A two-axis gimbal for a seismometer turns on four of these, two an axis; 80 a year. It works dry, within 20° each way, at 4° a second.

Along the pin's axis, mm: the swinging part offers a 5 mm seat from z = 4 down to −1.5, then an M3 thread that is open at its inner end: at −6 on one axis, and at −8 on the other, where the seismometer begins. On one side of each axis the seat has its floor at −1.5. On the other it is 0.5 deeper, and there the pin is used to take up the play of both bearings. A 695 bearing (5 by 13 by 4) sits in the fixed part from z = 7 to 11, against a shoulder at 7. Its inner ring is 7.5 in diameter outside, and its outer ring begins at 8.1. The fixed part's face is at z = 15 on one axis and at 16 on the other; nothing may stand out of it.

The swinging mass is 2.5 kg, jolted at 3 g. The pin is fitted from outside.

The pin has to locate, carry and adjust, so thread, journal and head share one axis: they are turned in one chucking, in stainless 303, which cuts well.

The journal is 4.98 in diameter, which leaves 0.02 for retaining compound in the bearing. It runs from −1.5 to 11, so 5.5 of it stands in the seat and the thread isn't bent. A pin takes 2.5 × 9.81 × 3 / 2 = 37 N at the bearing's middle, 5 outside the seat. That is 0.18 N m, or 15 MPa.

The head is 7.4 in diameter. It presses the inner ring only and can't rub on the outer one. It ends at z = 14, 1 inside the nearer face, and has a driver's slot 1.2 wide. One pin is screwed home on its floor; the opposite one is turned in until the play is gone, and thread lock holds it. The thread ends at −7, or at −7.5 if all of the 0.5 is taken up, and so stays 0.5 clear of the seismometer.

The part in build123d (millimetres):

```python
"""Pivot pin. z is the brief's, with the head toward +z. The pin in the shallower seat is screwed home; the one in the deeper seat is then screwed in until both bearings are free of play."""

from build123d import *

PORT_D = 12.7
PORT_PITCH = 1.27
PIVOT_BEARING = (5, 13, 4)
PIVOT_SHOULDER_X = 7
GLUE_PLAY = 0.02
PIN_SPIGOT, PIN_RELIEF, PIN_THREAD_END, PIN_HEAD_D, PIN_HEAD_H, PIN_SLOT_W, PIN_SLOT_H = 1.5, 1.2, 7, 7.4, 3, 1.2, 1.3
LEAD_IN = 0.3
PITCH = {1.6: 0.35, 2.5: 0.45, 3: 0.5, 4: 0.7, 5: 0.8, 6: 1, 8: 1.25, 10: 1.5, 12: 1.75}
DOWN = (Align.CENTER, Align.CENTER, Align.MAX)
CUT = Mode.SUBTRACT


def turned(*outline):
    """Adds a body of revolution about z from its (radius, height) corners."""
    with BuildSketch(Plane.XZ) as section:
        Polygon(*outline, align=None)
    revolve(section.sketch, Axis.Z)


def stud_outline(d, length, relief):
    """Corners of a threaded stud under z = 0, with its relief and its lead-in."""
    core = d / 2 - 0.7 * (PORT_PITCH if d == PORT_D else PITCH[d])
    lead = d / 2 - core
    return [(0, -length), (core, -length), (d / 2, lead - length), (d / 2, -relief), (core, -relief), (core, 0)]


PIN_HEAD_Z = PIVOT_SHOULDER_X + PIVOT_BEARING[2]

journal, head, top = (PIVOT_BEARING[0] - GLUE_PLAY) / 2, PIN_HEAD_D / 2, PIN_HEAD_Z + PIN_HEAD_H
stud = [(r, z - PIN_SPIGOT) for r, z in stud_outline(3, PIN_THREAD_END - PIN_SPIGOT, PIN_RELIEF)]
with BuildPart() as pin:
    turned(*stud, (journal - LEAD_IN, -PIN_SPIGOT), (journal, LEAD_IN - PIN_SPIGOT), (journal, PIN_HEAD_Z), (head, PIN_HEAD_Z), (head, top), (0, top))
    with Locations((0, 0, top)):
        Box(2 * PIN_HEAD_D, PIN_SLOT_W, PIN_SLOT_H, align=DOWN, mode=CUT)

result = pin.part
```
